- Backs the keypad film of a bench instrument, and carries the key board and the display behind it.
- Datum: centre of the sloping panel's top edge; x across, y down the slope.
- The film above runs from y = 4 to 126.5. Its half-width is 67.5 mm at the top, 66 at y = 64 and 53 at y = 123.5. No plate may show round it.
- The film's raised keys: 14 ovals of 12.2 x 10.5 mm, at x = 0, 15.5 and 31 in rows y = 64, 79, 94 and 109, and at (50, 64) and (-26, 109); four 11 mm rounds at (-23, 64), (-15.5, 79), (-31, 79) and (-23, 94).
- Clear windows, 1 mm thick, behind the film: 66 x 38 mm at (0, 33.5), 12 x 6 mm at (-45, 63).
- Key board held at (±43, 79), (±43, 106), (-11.5, 101.5); display at (±37, 14.5), (±37, 52.5); housing at (±55, 25), (±55, 90).
- A key press takes about 3.5 N.
- 1,500 a year.

Film, switches and display must keep their places relative to each other, so one flat plate locates all three. It is laser-cut from 1.52 mm aluminium 5052-H32. A laser needs no tool for so many openings, and the sheet is soft enough for steel hardware to clinch into. The film stays free of screw heads.

- **Outline:** 1.5 mm inside the film's edge all round, so the film hides it.
- **Key openings:** 0.25 mm larger than the raised keys on every side, so the plate's edge stays clear of their sloped rims.
- **Windows:** openings of 66.4 x 38.4 and 12.4 x 6.4 mm leave 0.2 mm round the clear pieces. These are 1 mm thick and lie wholly within the sheet.
- **Hardware:** nine 4.2 mm holes take standoffs for key board and display; four 3 mm holes take studs to the housing.
- **Webs:** 2.8 mm between the ovals in a row. The narrowest, 1.7 mm beside the display's standoffs, is still wider than the sheet is thick. That is enough for the laser but not for clinching: a standoff of this size wants about 6 mm from its centre to the nearest edge, and these four have 3.8 mm. Pressed in with that edge free, they bulge it into the window's 0.2 mm gap and grip less. The display and its window fix both places, so a steel block, flush with the sheet, fills the 66.4 x 38.4 mm opening while they are pressed in and holds the edge back. Their grip so near an edge is still to be proved: on the first plates these four are tested to twice the tightening torque of the display's screws.

CAD program (build123d, mm):

```python
"""Key plate. x and y are the brief's; z = 0 is the plate's back, 1.82 mm under the panel's surface, and the film lies on the upper face."""

from functools import cache
from build123d import *

OVERLAY = [(67.5, 4), (66, 64), (53, 123.5), (0, 126.5)]
ALU = 1.52
KEY_PITCH, KEY_ROWS, KEY = 15.5, (64, 79, 94, 109), (12.2, 10.5)
RUN_KEY, SCREEN_KEY = (-26, KEY_ROWS[3]), (50, KEY_ROWS[0])
OVAL_KEYS = [(i * KEY_PITCH, s) for s in KEY_ROWS for i in (2, 1, 0)] + [SCREEN_KEY, RUN_KEY]
ARROW_KEYS, ARROW_D = [(-23, KEY_ROWS[0]), (-15.5, KEY_ROWS[1]), (-31, KEY_ROWS[1]), (-23, KEY_ROWS[2])], 11  # round pads under the printed arrows
LAMPS_AT = (-45, 63)
LAMP_WINDOW = (12, 6)
SCREEN_S, SCREEN = 33.5, (61, 33)
# The display's standoffs are clinched 3.8 from the window's opening: fill it with a flush steel block while pressing, and torque-test these four on the first plates
DISPLAY_POSTS = [(x, SCREEN_S + s) for x in (-37, 37) for s in (-19, 19)]
KEY_POSTS = [(-43, 79), (43, 79), (-43, 106), (43, 106), (-11.5, 101.5)]
PANEL_STUDS = [(-55, 25), (55, 25), (-55, 90), (55, 90)]
CUT = Mode.SUBTRACT


def inset_by(face, inset):
    """The outline moved inward, in true lines and arcs."""
    edges = face.face().outer_wire().offset_2d(-inset, Kind.INTERSECTION).edges() if inset else face.edges()
    with BuildSketch() as smaller:
        with BuildLine():
            for e in edges:
                Line(e @ 0, e @ 1) if e.geom_type == GeomType.LINE else ThreePointArc(e @ 0, e @ 0.5, e @ 1)
        make_face()
    return smaller.sketch


def bowed(side, front, r, rear_r=0):
    """A plan with a straight rear, arcs through the side's three points, and a front that bows to y = front."""
    with BuildSketch() as face:
        with BuildLine():
            mirror(ThreePointArc(*side), Plane.YZ)
            Line(side[0], (-side[0][0], side[0][1]))
            ends = side[2], (-side[2][0], side[2][1])
            Line(*ends) if front == side[2][1] else ThreePointArc(ends[0], (0, front), ends[1])
        make_face()
        fillet(face.vertices().group_by(Axis.Y)[-1], r)
        if rear_r:
            fillet(face.vertices().group_by(Axis.Y)[0], rear_r)
    return face.sketch


@cache
def overlay_outline(inset=0):
    return inset_by(bowed(OVERLAY[:3], OVERLAY[3][1], 4), inset)


def keys(grow=0):
    with BuildSketch() as face:
        with Locations(*OVAL_KEYS):
            SlotOverall(KEY[0] + 2 * grow, KEY[1] + 2 * grow)
        with Locations(*ARROW_KEYS):
            Circle(ARROW_D / 2 + grow)
    return face.sketch


with BuildPart() as plate:
    with BuildSketch():
        add(overlay_outline(1.5))
        add(keys(0.25), mode=CUT)
        with Locations((0, SCREEN_S)):
            Rectangle(SCREEN[0] + 5.4, SCREEN[1] + 5.4, mode=CUT)
        with Locations(LAMPS_AT):
            Rectangle(LAMP_WINDOW[0] + 0.4, LAMP_WINDOW[1] + 0.4, mode=CUT)
        for places, d in ((PANEL_STUDS, 3), (KEY_POSTS + DISPLAY_POSTS, 4.2)):
            with Locations(*places):
                Circle(d / 2, mode=CUT)
    extrude(amount=ALU)

result = plate.part
```
